A window robot mists the glass ahead of itself from this tank: 50 ml at least, 50,000 a year. Datum: on the glass at the robot's middle; x lengthwise, z off the glass; mm.

- Mesh atomiser: 19 across, its back centred at (124.9, -23.8, 41.7), facing 24° from x towards -y and 20° down. A nozzle 22 across holds it against the tank and needs centring.
- Felt wick: 7 x 3, underside at z 39.7, holes of 3 at (113.5, -18.7), (87, -54), (26, -54); it must reach the mesh.
- Filling from below: floor from z 21 to 23, hole 12.5 at (12, -53.5). Round it an O-ring 12 x 3, squeezed to 2.5, seals the tank to the floor.
- Rests under the tank: ribs on the floor, tops at z 25.5, at x 32 and 80 (y -59 to -46) and at (111.7, -17.9).
- Fixing pillars: tops at z 52, at (-2.5, -50) and (103, -55.5).
- Room: y -69 to -41.5 for x -10 to 84; then between radius 29.2 about (74, 0) and 69 about (71.5, 0), clear of an ear of 7 at (92.9, -27) and a pillar of 10 at (113, -47); z below 57.
- Detergent; any attitude.

The free room is a crooked strip, so the tank follows it in plan: a long trough that bends round the gearbox to the spray's end. It is moulded in ABS with an open top and takes a welded lid. The walls are 1.6 mm. About 25 cm² of floor times 27 mm of height, less the sloping nose and the wick, holds around 60 ml.

The end wall leans by 20° so that the atomiser looks down at the glass. An 8 mm hole lets the wick through to the mesh, and three small lugs centre the nozzle. One slide forms hole and lugs, whose flanks lean for it.

Three pins with ribs at their feet hold the wick at its height. A neck 12.1 mm across passes the floor and ends flush at z 21, with a 9 mm bore for a plug. Two lugs at the rim rest on the pillars.

CAD program (CadQuery, mm):

```python
"""Tank."""

import math
import cadquery as cq


def polar(r, angle):
    return r * math.cos(math.radians(angle)), r * math.sin(math.radians(angle))


WALL, THIN, DRAFT = 2, 1.6, 1
ROOT_R = 0.5
BOSS_D = 6
CLEAR_D = 3.2
FIT = 0.1
BODY_X = 71.5
BELLY_Z = 21
SPRAY_TURN, SPRAY_DIP, SPRAY_R, SPRAY_Z = -24, 20, 58.5, 41.7  # its aim, and its place on the tank's leaning wall


def nose(out, aside):
    """A point in plan, measured along the spray from (BODY_X, 0), the centre of the robot's round end, and to its left."""
    (x, y), (dx, dy) = polar(out, SPRAY_TURN), polar(aside, SPRAY_TURN + 90)
    return BODY_X + x + dx, y + dy


NOZZLE_D = 22
WICK_HOLE = 8
TANK_Z, TANK_TOP, NOSE_R, NOSE_W = 25.5, 54, 62.4, 26
TANK = [(2, -66, 6), (90, -66, 10), (106, -42, 8), (*nose(NOSE_R, -NOSE_W / 2), 2), (*nose(NOSE_R, NOSE_W / 2), 2), (112, -8, 4), (96, -33, 8), (84, -43, 8), (2, -43, 5)]
TANK_LUGS, TANK_LUG_TURNS = [(-2.5, -50), (103, -55.5)], (0, 146)
FILLER, FILLER_D, FILLER_BORE = (12, -53.5), 12, 9
WICK_T = 3
WICK_PIN_D = 3
WICK_NOSE = 46
WICK_PINS, WICK_Z = [nose(WICK_NOSE, 0), (87, -54), (26, -54)], SPRAY_Z - 0.5 - WICK_T / 2
SPRAY = cq.Location((BODY_X, 0, 0), (0, 0, 1), SPRAY_TURN) * cq.Location((SPRAY_R, 0, SPRAY_Z), (0, 1, 0), 90 + SPRAY_DIP)


def root_d(d, height, draft=DRAFT):
    """The size at the root of what is d across at its tip."""
    return d + 2 * height * math.tan(math.radians(draft))


def tank_outline(inset, z):
    """The tank's closed outline at z, moved inwards by the inset, with its corners rounded."""
    corners = []
    for before, (x, y, radius), after in zip(TANK[-1:] + TANK, TANK, TANK[1:] + TANK[:1]):
        corner = cq.Vector(x, y)
        u = (corner - cq.Vector(*before[:2])).normalized()
        v = (cq.Vector(*after[:2]) - corner).normalized()
        half = math.atan2(u.cross(v).z, u.dot(v)) / 2
        shift = math.copysign(inset, half) if inset >= 0 else -math.copysign(inset, half)
        to_centre = (v - u).normalized()
        corner = corner + to_centre * (shift / math.cos(half))
        radius = max(radius - shift, 0.01)  # the sharpest corners run out below the leaning wall
        reach = radius * math.tan(abs(half))
        middle = corner + to_centre * (radius * (1 / math.cos(half) - 1))
        corners.append([p.toTuple()[:2] for p in (corner - u * reach, middle, corner + v * reach)])
    path = cq.Workplane("XY", origin=(0, 0, z)).moveTo(*corners[-1][2])
    for start, middle, end in corners:
        path = path.lineTo(*start).threePointArc(middle, end)
    return path.close().val()


def tank_body(out, bottom):
    """The tank's outside, or its room; the nose leans over so that the atomiser looks down at the glass."""
    narrowing = (TANK_TOP - bottom) * math.tan(math.radians(DRAFT))
    body = cq.Solid.makeLoft([tank_outline(-out, TANK_TOP), tank_outline(narrowing - out, bottom)], True)
    beyond = cq.Workplane(cq.Plane(SPRAY)).workplane(offset=out).rect(100, 100).extrude(20)
    return cq.Workplane(obj=body).cut(beyond).faces("<Z").edges().fillet(THIN + out / 2)


def wick_hole():
    """The wick's way to the atomiser, which the slide forms."""
    start = (*nose(SPRAY_R - 2.5 * THIN, 0), WICK_Z + WICK_T / 2)
    plane = cq.Plane(origin=start, normal=(*polar(1, SPRAY_TURN), 0))
    return cq.Workplane(plane).circle(WICK_HOLE / 2).extrude(4 * THIN)


def wick_pin(floor):
    """A pin with its rib, standing on the origin."""
    rib_height = WICK_Z - floor
    root = root_d(WICK_PIN_D + 0.2, WICK_Z + WICK_T - floor, 0.7)
    peg = cq.Workplane("XY").circle(root / 2).extrude(rib_height + WICK_T + 1.5, taper=0.7)
    rib = cq.Workplane("XY").slot2D(6 + 1.4, 1.4).extrude(rib_height, taper=0.7)
    corners = cq.selectors.BoxSelector((-2, -2, 1), (2, 2, rib_height - 1))
    return peg.union(rib).edges(corners).fillet(THIN / 2)


floor, r = TANK_Z + THIN, NOZZLE_D / 2 + FIT / 2

# Three lugs centre the nozzle for welding; all their flanks lean further than the nose, for the slide
guides = (
    cq.Workplane(cq.Plane(SPRAY))
    .polarArray(r + 0.7, 0, 360, 3)
    .rect(1.4, 5)
    .extrude(0.8, taper=SPRAY_DIP + 3)
)

tank = tank_body(0, TANK_Z).union(guides)
for (x, y), turn in zip(TANK_LUGS, TANK_LUG_TURNS):
    dx, dy = polar(2, turn)
    lug = (
        cq.Workplane("XY", origin=(x + dx, y + dy, TANK_TOP))
        .slot2D(4 + BOSS_D + 1, BOSS_D + 1, turn)
        .extrude(-WALL, taper=DRAFT)
    )
    tank = tank.union(lug)

x, y = FILLER
filler = cq.Workplane("XY", origin=(x, y, TANK_Z)).circle((FILLER_D + 0.1) / 2).extrude(BELLY_Z - TANK_Z, taper=DRAFT)
filler_root = cq.selectors.BoxSelector((x - 7, y - 7, TANK_Z - 0.1), (x + 7, y + 7, TANK_Z + 0.1), boundingbox=True)
tank = tank.union(filler).edges(filler_root).fillet(THIN / 2)

tank = tank.cut(tank_body(-THIN, floor)).cut(wick_hole())

# The wick is pushed onto three pins, down to their ribs
pin = wick_pin(floor)
for x, y in WICK_PINS:
    tank = tank.union(pin.translate((x, y, floor)))
tank = (
    tank.edges()
    .filter(
        lambda e: abs(e.Center().z - floor) < 0.001
        and any(math.dist(e.Center().toTuple()[:2], spot) < 4 for spot in WICK_PINS)
    )
    .fillet(ROOT_R)
)

tank = tank.cut(
    cq.Workplane("XY", origin=(*FILLER, BELLY_Z)).circle(FILLER_BORE / 2).extrude(floor - BELLY_Z, taper=0.7)
)
tank = tank.cut(
    cq.Workplane("XY", origin=(0, 0, TANK_TOP)).pushPoints(TANK_LUGS).circle(CLEAR_D / 2).extrude(-WALL)
)

result = tank
```
